When two bus duct housings are joined, a gap stays open on top. Design the plate that closes it to IP40. A fitter puts it on with two M4 screws.

Origin: the first housing's end, on its centreline, on its top panel; y runs toward the second housing.

- Screws: x ±34, y -20.
- An open door leaf lies over the first panel as far as y -0.5, only 1.5 above it. Under it we have the full width from y -4 on, and x 11 to 41 on both sides back to y -27, with room for the screw heads.
- The side rails are interrupted from y 0 to 20. Their upper edges are 8 high, 142 over all, and their tops stand at z 1.5. Below these edges the second housing's ties bridge the gap on both sides: their tops lie at z -6.9, and their outer lips stand up from x ±71.4 outward.
- The second housing's top panel begins at y 40, is 106 wide and lies 3.5 lower. From y 20 on, its rails' lips leave x -57 to 54 free; the first housing's leave x ±57. Rubber in the second housing's rail edges fills the room beside its panel, from x ±53.2 outward and up to z 0.

There is no load but handling. Indoors; 2,000 a year.

The door leaf leaves 1.5 mm, so the cover is 1.5 mm galvanised sheet, laser-cut and folded. It lies flush with the rails' tops.

Two lugs, 28 wide, reach back under the leaf to the screws. They end at y -26, and their holes are 4.5 for M4. The plate itself starts at y -3, where the full width under the leaf is free.

Across the rails' gap the plate has wings, 19.2 long, which leaves 0.4 at each rail end. They span 140 and turn down by 8 at the sides, so they close the rails' edges as well as the top.

Beyond the gap the plate keeps 0.4 from the rails' lips. Its far edge folds down as a lip 105.6 wide, just deep enough to stand on the second housing's lower panel. The lip and the wings' tabs are too short for ordinary brake tools and are formed in a press tool.

CAD program (OpenSCAD, mm):

```openscad
// Top cover, in the first housing's coordinates: the brief's origin lies at x 0, y 288, z 88.5.

$fn = 96;

SHEET = 1.5;
BEND_R = 1.5;
BEND_OUT = BEND_R + SHEET;
BEND_MID = BEND_R + SHEET / 2;
LENGTH = 288;  // to the far end
WIDTH = 142;
HEIGHT = 82;
FOOT_Z = 8;  // underside of the rails
TOP_Z = FOOT_Z + HEIGHT;
WEB_X = 56;  // inner face of the rails' webs
RAIL_START = -20;
CORNER_R = 1;  // of small blanks
JOINT_Y = 238;
JOINT_REACH = 90;  // from the face panel to the bolt of the section before
SECTION_PITCH = JOINT_Y + JOINT_REACH;
ROLL_H = 8;  // the hollow edges
ROLL_X = WIDTH / 2 - ROLL_H / 2;
LIP_X = 57;
FINGER_X = [54, 59];
FACE_Z = TOP_Z - SHEET;  // top of the face panel
RAMP_L = 24.5;
RAMP_ANGLE = 8;
RAMP_W = 2 * (WEB_X - BEND_OUT);
RAMP_DROP = RAMP_L * sin(RAMP_ANGLE) + 2 * BEND_MID * (1 - cos(RAMP_ANGLE));
FILLER_PLAY = 0.2;
FILLER_X = RAMP_W / 2 + FILLER_PLAY;
COVER_PLAY = 0.4;  // all round
COVER_HOLE = 4.5;
TOP_SCREW_X = 34;
TOP_SCREW_Y = 268;  // where the open door leaf has room for their heads
TOP_SCREWS = [for (side = [-1, 1]) [side * TOP_SCREW_X, TOP_SCREW_Y]];
TOP_COVER_Y = [285, 331];
LUG_X = [12, 40];
LUG_TIP = 262;
WING_Y = [LENGTH + COVER_PLAY, SECTION_PITCH + RAIL_START - COVER_PLAY];  // wings close the gap between two sections' rails
TOP_COVER_X = [COVER_PLAY - LIP_X, FINGER_X[0] - COVER_PLAY];
COVER_LIP_W = 2 * (FILLER_X - COVER_PLAY);
BEND_Z = TOP_Z - BEND_OUT;  // centre of the bends
eps = 0.01;

// Points of an arc from one angle to another.
function arc(centre, r, from, to, steps = 24) =
    [for (i = [0 : steps]) let (a = from + (to - from) * i / steps)
        centre + r * [cos(a), sin(a)]];

// The plate that laps both sections' panels, rounded at its near corners.
module plate() {
    hull() {
        for (x = [TOP_COVER_X[0] + CORNER_R, TOP_COVER_X[1] - CORNER_R])
            translate([x, TOP_COVER_Y[0] + CORNER_R]) circle(CORNER_R);
        translate([TOP_COVER_X[0], TOP_COVER_Y[0] + CORNER_R])
            square([TOP_COVER_X[1] - TOP_COVER_X[0],
                    TOP_COVER_Y[1] - TOP_COVER_Y[0] - CORNER_R]);
    }
}

// The top cover's two lugs.
module cover_lugs() {
    for (side = [0, 1])
        mirror([side, 0])
            offset(r = CORNER_R) offset(delta = -CORNER_R)
                translate([LUG_X[0], LUG_TIP])
                    square([LUG_X[1] - LUG_X[0], LENGTH - LUG_TIP]);
}

// A wing to each side, folded down at its end; section in x and z.
module top_wings() {
    low = TOP_Z - ROLL_H;
    right = [ROLL_X, BEND_Z];
    left = [-ROLL_X, BEND_Z];
    translate([0, WING_Y[1], 0])
        rotate([90, 0, 0])
            linear_extrude(WING_Y[1] - WING_Y[0])
                polygon(concat(
                    [[ROLL_X + BEND_OUT, low]],
                    arc(right, BEND_OUT, 0, 90),
                    arc(left, BEND_OUT, 90, 180),
                    [[-ROLL_X - BEND_OUT, low], [-ROLL_X - BEND_R, low]],
                    arc(left, BEND_R, 180, 90),
                    arc(right, BEND_R, 90, 0),
                    [[ROLL_X + BEND_R, low]]));
}

// The far lip, which stands on the second housing's lower panel; section in y and z.
module cover_lip() {
    low = FACE_Z - RAMP_DROP;
    centre = [TOP_COVER_Y[1], BEND_Z];
    rotate([90, 0, 90])
        linear_extrude(COVER_LIP_W, center = true)
            polygon(concat(
                [[WING_Y[1], FACE_Z], [WING_Y[1], TOP_Z]],
                arc(centre, BEND_OUT, 90, 0),
                [[TOP_COVER_Y[1] + BEND_OUT, low], [TOP_COVER_Y[1] + BEND_R, low]],
                arc(centre, BEND_R, 0, 90)));
}

difference() {
    union() {
        translate([0, 0, FACE_Z])
            linear_extrude(SHEET) {
                plate();
                cover_lugs();
            }
        top_wings();
        cover_lip();
    }
    for (place = TOP_SCREWS)
        translate([place[0], place[1], FACE_Z - eps])
            cylinder(d = COVER_HOLE, h = SHEET + 2 * eps);
}
```
